- Last gear of a robot's wheel drive; it must also carry and turn the wheel.
- Datum: inner end of the axle's bronze bush, outboard positive. The bush has an 8 mm bore and is 8 mm long.
- Inboard: a fixed 2 mm pin on the same axis reaches to +1.6. Another gear turns just beyond −7.2.
- Driving pinion: nylon, module 0.5, 12 teeth, shift +0.3, centre distance 15 mm, from −7.2 to −0.2. The ratio is 4 to 1.
- Wheel hub: a 7.8 mm bore with flats 5.7 mm apart, from +8.2 to +13.6. It must come off from outboard for service. A 2.9 x 9.5 mm tapping screw holds it, with the underside of its head at +15.6.
- Loads: 7 N from the tyre at +11.6; 0.1 N m at 95 rpm, 0.4 N m in a stall.
- 200,000 a year, two per robot. Hair and dust outside, grease inside.

Gear and axle are one acetal moulding, which saves a steel shaft and a keyed joint. Acetal also runs well in bronze and against the nylon pinion.

- The gear has 48 teeth, shifted −0.3 to suit the pinion, and is 6 mm wide.
- The journal is 7.92 mm in diameter over its whole length. A 9.2 mm collar stops it at the bush, and the hub stops it on the other side. The journal has no draft; acetal shrinks by about 2%, which frees it from the mould. Draft of 0.6° would thin it to 7.75 mm at the bush's outer end, next to the wheel's load: with 0.25 mm of play there, the wheel would lean by about 1°. The parallel journal has 0.08 mm of play, and leans by 0.08 / 8 = 0.01 at most, or 0.6°. It still bears hardest on the bush's outer edge, as the tyre's load lies beyond it.
- Two flats, 5.6 mm apart, drive the hub. Taken as a 5.6 mm round bar, a stall gives 400 / 34.5 = 12 MPa in torsion.
- A 2.3 mm blind hole fits over the pin, which steadies the inboard end.
- A second blind hole, from outboard, takes the hub's screw. The 1.6 mm left between the two holes keeps grease in and dust out.

The web is cored to 2 mm, and all steps draw along the axis.

CAD program (CadQuery, mm):

```python
"""Axle gear. The last wheel and the axle in one: it runs on a pin inboard and in the bush outboard, and drives the hub by two flats.
Z = 0 is the gear's inboard face, 6.5 mm inboard of the bush's inner end; +z points outboard."""

import math
import cadquery as cq

DRAFT = 0.6
SIDES = (-1, 1)  # left, right
BIG = (2.9, 2.3, 3.2, 6.2)
MODULE = 0.5
GEAR = 48
SHIFT = 0.3
CASE_H = 27.4
GEAR_LEVELS, GEAR_FACES = (12.4, 16.2, 20.9), (3, 4, 6)  # the drive's three gears; levels count from the gearcase's floor, 27.4 mm inboard of the bush's inner end
PIN_D = 2
AXLE_D = 8
AXLE_FLATS = 5.6
BUSH_L = 8
HUB_SEAT = 41


def tan(degrees):
    return math.tan(math.radians(degrees))


def polar(r, degrees, x=0, y=0):
    return (x + r * math.cos(math.radians(degrees)), y + r * math.sin(math.radians(degrees)))


def level_plane(height):
    return cq.Workplane("XY", origin=(0, 0, height))


def teeth(module, count, shift, turn=0):
    """Involute spur teeth of 20 degrees with 0.15 module of backlash in a pair; one tooth stands at the angle turn."""
    pitch = module * count / 2
    base, tip, root = pitch * math.cos(math.radians(20)), pitch + module * (1 + shift), pitch - module * (1.25 - shift)
    roll = lambda r: math.tan(a := math.acos(min(base / r, 1))) - a
    half = lambda r: math.degrees((math.pi / 2 - 0.075 + 2 * shift * tan(20)) / count + roll(pitch) - roll(r))
    radii = (base, base + 0.4 * (tip - base), tip)
    outline = cq.Workplane("XY")
    for k in range(count):
        at = turn + k * 360 / count
        up, down = ([polar(r, at + s * half(r)) for r in radii] for s in SIDES)
        foot, heel = polar(root, at - half(base)), polar(root, at + half(base))
        outline = outline.lineTo(*foot) if k else outline.moveTo(*foot)
        outline = (
            outline.lineTo(*up[0])
            .threePointArc(up[1], up[2])
            .lineTo(*down[2])
            .threePointArc(down[1], down[0])
            .lineTo(*heel)
        )
    return outline.close()


z = lambda level: level - GEAR_LEVELS[2]

gear = teeth(MODULE, GEAR, -SHIFT, 180 / GEAR).extrude(GEAR_FACES[2])

# the recess in the gear's outboard face
inner, outer = (AXLE_D + 1.4) / 2, (MODULE * GEAR - 5) / 2
lean = (GEAR_FACES[2] - 2) * tan(2)
recess = (
    cq.Workplane("XZ")
    .polyline([(inner, GEAR_FACES[2]), (outer, GEAR_FACES[2]), (outer - lean, 2), (inner + lean, 2)])
    .close()
    .revolve(360, (0, 0), (0, 1))
)

shoulder = level_plane(GEAR_FACES[2]).circle((AXLE_D + 1.2) / 2).extrude(z(CASE_H - 0.1) - GEAR_FACES[2])
journal = level_plane(z(CASE_H - 0.1)).circle((AXLE_D - 0.08) / 2).extrude(BUSH_L + 0.3)  # the journal is parallel, to fit the bush at both ends

# the hub's seat, with two flats
seat_z = z(CASE_H + BUSH_L + 0.2)
seat_l = z(HUB_SEAT) - seat_z
seat = (
    level_plane(seat_z)
    .circle((AXLE_D - 0.3) / 2)
    .extrude(seat_l, taper=DRAFT)
    .intersect(level_plane(seat_z).rect(AXLE_D + 0.7, AXLE_FLATS).extrude(seat_l, taper=DRAFT))
)

pin_hole = level_plane(0).circle((PIN_D + 0.3) / 2).extrude(z(CASE_H + 2), taper=DRAFT)
screw_hole = (
    level_plane(z(HUB_SEAT))
    .workplane(invert=True)
    .circle(BIG[1] / 2)
    .extrude(HUB_SEAT - (CASE_H + 3.6), taper=DRAFT)
)

result = (
    gear.cut(recess)
    .union(shoulder)
    .union(journal)
    .union(seat)
    .cut(pin_hole)
    .cut(screw_hole)
)
```
